Rear cover for a servo motor's encoder. It keeps coolant spray out (IP65) and is taken off only when the circuit board needs service.

Datum: the housing's flat rim, 78.6 across, centred on the shaft axis. Four bosses, 9 across, lie flush with it on a 69 circle at 45 degrees, tapped M3. The screws are M3 x 8 pan heads. Between rim and lid goes a soft foam gasket, 3 thick when free, which seals when squeezed to 2 and passes inside the screws. The board sits 8.7 below the rim.

Air inside reaches 70 C, and coolant and chips hit the outside. Nothing bears on it but the gasket and a fitter's hand. 3,000 a year.

The load is small and the shape is thin and round, so I mould it. PBT with 30% glass stands coolant and 70 C and creeps little under the screws.

The disc is 78.6 across, flush with the rim, and 2.2 thick. Its middle, 56 across, is raised by 2 inside and out. That dome stiffens the plate against the gasket's push without a thicker wall, and the even wall avoids sink marks. The mould is fed at its centre, so the plastic flows out evenly.

Round each screw a collar, 5.2 across and 2 high, stands on the underside and seats on the boss. The screw thus clamps plastic on metal, and the foam is squeezed from 3 to 2 as long as the collar isn't crushed. It bears on pi/4 x (5.2^2 - 3.4^2) = 12.2 mm2. At 1 N m an M3 screw pulls about 1 / (0.2 x 0.003) = 1,670 N, which is 137 MPa and too much for this PBT. So the screws are tightened to 0.3 N m: 500 N, or 41 MPa. An M3 x 8 screw still has 8 - 4.2 = 3.8 of thread in the boss. The holes are 3.4.

The part in build123d (millimetres):

```python
"""Encoder lid. z = 0 is its underside, 2 above the housing's rim, where the collars' feet stand; z points away from the housing."""

from math import cos, radians, sin
from build123d import *

LID_D = 78.6
LID_T = 2.2
LID_DOME_D = 56
LID_DOME = 2
LID_PCD = 69
LID_COLLAR_D = 5.2
LID_COLLAR_H = 2
CLEARANCE = {3: 3.4, 4: 4.5, 8: 9}
DOWN = (Align.CENTER, Align.CENTER, Align.MAX)


def polar(r, angle):
    return r * cos(radians(angle)), r * sin(radians(angle))


def circle_of(pcd, count, first):
    return [polar(pcd / 2, first + k * 360 / count) for k in range(count)]


LID_SPOTS = circle_of(LID_PCD, 4, 45)


def outline(corners, plane=Plane.XY):
    """A sketch through corners (x, y) or (x, y, radius)."""
    with BuildSketch() as sketch:
        with BuildLine():
            Polyline(*[c[:2] for c in corners], close=True)
        make_face()
        for x, y, radius in (c for c in corners if len(c) == 3):
            fillet(sketch.vertices().sort_by_distance((x, y, 0))[0], radius)
    face = sketch.face()
    return plane * Sketch([face if face.normal_at().Z > 0 else -face])


def half_section(*corners):
    """The sketch to revolve about z: corners (r, z) or (r, z, radius)."""
    return outline(corners, Plane.XZ)


r, dome = LID_D / 2, LID_DOME_D / 2
with BuildPart() as lid:
    revolve(half_section((0, LID_DOME), (dome - 2.9, LID_DOME, 1), (dome - 0.9, 0, 3), (r, 0), (r, LID_T, 0.8), (dome, LID_T, 1),
                         (dome - 2, LID_T + LID_DOME, 3), (0, LID_T + LID_DOME)), Axis.Z)
    with Locations(LID_SPOTS):
        Cylinder(LID_COLLAR_D / 2, LID_COLLAR_H, align=DOWN)
        Hole(CLEARANCE[3] / 2)

result = lid.part
```
